Behind a motor's rear bearing, this part carries the fixed half of an optical encoder. Heights are from the bracket's platform.

- Platform: 44 mm across, 1.35 high, with two M2.5 threads at x ±19.6. The base must turn 4° each way on it, then lock.
- Under the base: the bearing's retainer, a plate up to 1.35 high and 30 mm across, with three ears, 6.6 mm wide, out to radius 20.3. On the ears, three 5 mm screw heads up to 3.45 at radius 17 (90°, 210°, 330°).
- Turning parts: a 13 mm hub through the middle; a 33 mm disc from 5.45 to 6.45.
- Detector board: underside at 2.95, 1.5 mm holes at (±6.3, -12.6). Solder tails reach 0.6 below it along y -20.2, over 10.2 mm.
- Dust ring, 45.6 mm inside, and its board: held by 2.2 mm tapping screws at radius 19.6 (55°, 125°, 235°, 305°), seated at 11.15.
- Room: 49 mm across. Heat: 110 °C.
- Quantity: 60,000 a year.

Posts, pegs, slots and a pilot in one piece call for a moulding at this volume, and 110 °C calls for a stiff, heat-proof plastic: PPS-GF40.

A skirt of 48 mm outside and 44.12 mm inside turns on the platform with 0.06 mm of play a side. The two fixing slots follow the 4° swing, with sunk seats for the screw heads. Three more slots, 5.6 mm wide, let the base swing past the heads beneath it.

The floor is 1.3 mm thick, with its top at 2.95 mm. Two 1.38 mm pegs locate the detector board, and a slot clears its solder tails. The middle hole is 16 mm, 1.5 mm clear of the hub all round.

Four posts, 4.6 mm at the foot, rise to 11.15 mm and stand 0.8 mm outside the disc. Their 1.8 mm pilot holes take the tapping screws. A 45.36 mm step centres the dust ring.

The model, in build123d:

```python
"""Encoder base. Here z counts from the motor's mounting face; the bracket's platform is at z = 58.85."""

import math
from build123d import *

M25_CLEAR = 2.9
TAPPING_PILOT = 1.8
MOULD_DRAFT = 1
REAR_BEARING = (10, 26, 8, 15.1)
REAR_BEARING_AT = 51
RETAINER_AT = REAR_BEARING_AT + REAR_BEARING[2]
PLATFORM_D, PLATFORM_AT = 44, RETAINER_AT - 0.15  # the bearing stands proud by more than its width may lack; the retainer's ears bend down by this when tightened
RETAINER_SCREW_R, RETAINER_ANGLES = 17, (90, 210, 330)
BASE_D, BASE_AT, BASE_FLOOR_AT, BASE_STEP_AT, BASE_TOP_AT = 48, 58, 60.5, 60.9, 61.8
BASE_HOLE, BASE_ROOM_D, BASE_SWING = 16, 42, 4
ENCODER_SCREW_R, POST_D, POST_ANGLES, POST_HOLE = 19.6, 4.6, (55, 125, 235, 305), 6.8
HOLDER_WALL = 1.2
MAIN_BOARD_AT = 71.2
POST_AT = MAIN_BOARD_AT - HOLDER_WALL
DETECTOR_T = 1
PEG_D, PEG_X, PEG_Y = 1.5, 6.3, 12.6
SEAT_PLAY = 0.06  # a side, where a moulding locates
STRIP_PINS = 9
STRIP_PITCH = 1.27
STRIP_Y = 20.2
ON = (Align.CENTER, Align.CENTER, Align.MIN)


def tan(degrees):
    return math.tan(math.radians(degrees))


def turned(x, y, degrees):
    a = math.radians(degrees)
    return x * math.cos(a) - y * math.sin(a), x * math.sin(a) + y * math.cos(a)


RETAINER_SCREWS = [turned(RETAINER_SCREW_R, 0, a) for a in RETAINER_ANGLES]
BASE_SCREWS = [(ENCODER_SCREW_R, 0), (-ENCODER_SCREW_R, 0)]
POSTS = [turned(ENCODER_SCREW_R, 0, a) for a in POST_ANGLES]
PEGS = [(-PEG_X, -PEG_Y), (PEG_X, -PEG_Y)]


def at(z):
    return Plane.XY.offset(z)


def swing_slots(spots, width):
    """Slots that let the encoder base turn while it is aligned with the magnets."""
    with BuildSketch() as slots:
        for x, y in spots:
            with Locations((x, y)):
                SlotCenterToCenter(2 * math.hypot(x, y) * tan(BASE_SWING), width, rotation=math.degrees(math.atan2(y, x)) + 90)
    return slots.sketch


HOLDER_BORE = BASE_D - 2 * HOLDER_WALL

pilot, step = PLATFORM_D / 2 + SEAT_PLAY, HOLDER_BORE / 2 - 2 * SEAT_PLAY
with BuildPart() as base:
    with BuildSketch(Plane.XZ):
        Polygon((BASE_HOLE / 2, BASE_FLOOR_AT), (BASE_ROOM_D / 2 - 0.1, BASE_FLOOR_AT), (BASE_ROOM_D / 2, PLATFORM_AT), (pilot, PLATFORM_AT), (pilot, BASE_AT), (BASE_D / 2, BASE_AT),
                (BASE_D / 2 - 0.05, BASE_STEP_AT), (step, BASE_STEP_AT), (step, BASE_TOP_AT - 0.3), (step - 0.3, BASE_TOP_AT), (BASE_HOLE / 2, BASE_TOP_AT), align=None)
    revolve(axis=Axis.Z)
    with BuildSketch(at(PLATFORM_AT)):  # feet under the two screws
        with PolarLocations(ENCODER_SCREW_R + 2, 2):
            RectangleRounded(7 + 4, 7 + 2 * ENCODER_SCREW_R * tan(BASE_SWING), 3.5)
        Circle(BASE_ROOM_D / 2 + 0.5, mode=Mode.INTERSECT)
    extrude(amount=BASE_FLOOR_AT - PLATFORM_AT)
    with BuildSketch(at(BASE_TOP_AT)):
        with Locations(*POSTS):
            Circle(POST_D / 2)
    extrude(amount=POST_AT - BASE_TOP_AT, taper=MOULD_DRAFT)
    with Locations(*[(x, y, BASE_TOP_AT) for x, y in PEGS]):
        Cylinder(PEG_D / 2 - SEAT_PLAY, DETECTOR_T + 0.3, align=ON)
    with BuildSketch(at(POST_AT)):
        with Locations(*POSTS):
            Circle(TAPPING_PILOT / 2)
    extrude(amount=-POST_HOLE, taper=0.5, mode=Mode.SUBTRACT)
    with BuildSketch(at(BASE_STEP_AT)):  # seats of the screws, open to the rim
        with PolarLocations(ENCODER_SCREW_R + 2, 2):
            RectangleRounded(5.2 + 4, 5.2 + 2 * ENCODER_SCREW_R * tan(BASE_SWING), 2.6)
    extrude(amount=2, mode=Mode.SUBTRACT)
    with BuildSketch(at(BASE_TOP_AT)):  # screw slots, room for the retainer's screws and the pin strip's tails
        add(swing_slots(BASE_SCREWS, M25_CLEAR))
        add(swing_slots(RETAINER_SCREWS, 5.6))
        with Locations((0, -STRIP_Y)):
            SlotCenterToCenter((STRIP_PINS - 1) * STRIP_PITCH, 1.2)
    extrude(amount=PLATFORM_AT - BASE_TOP_AT, mode=Mode.SUBTRACT)

result = base.part
```
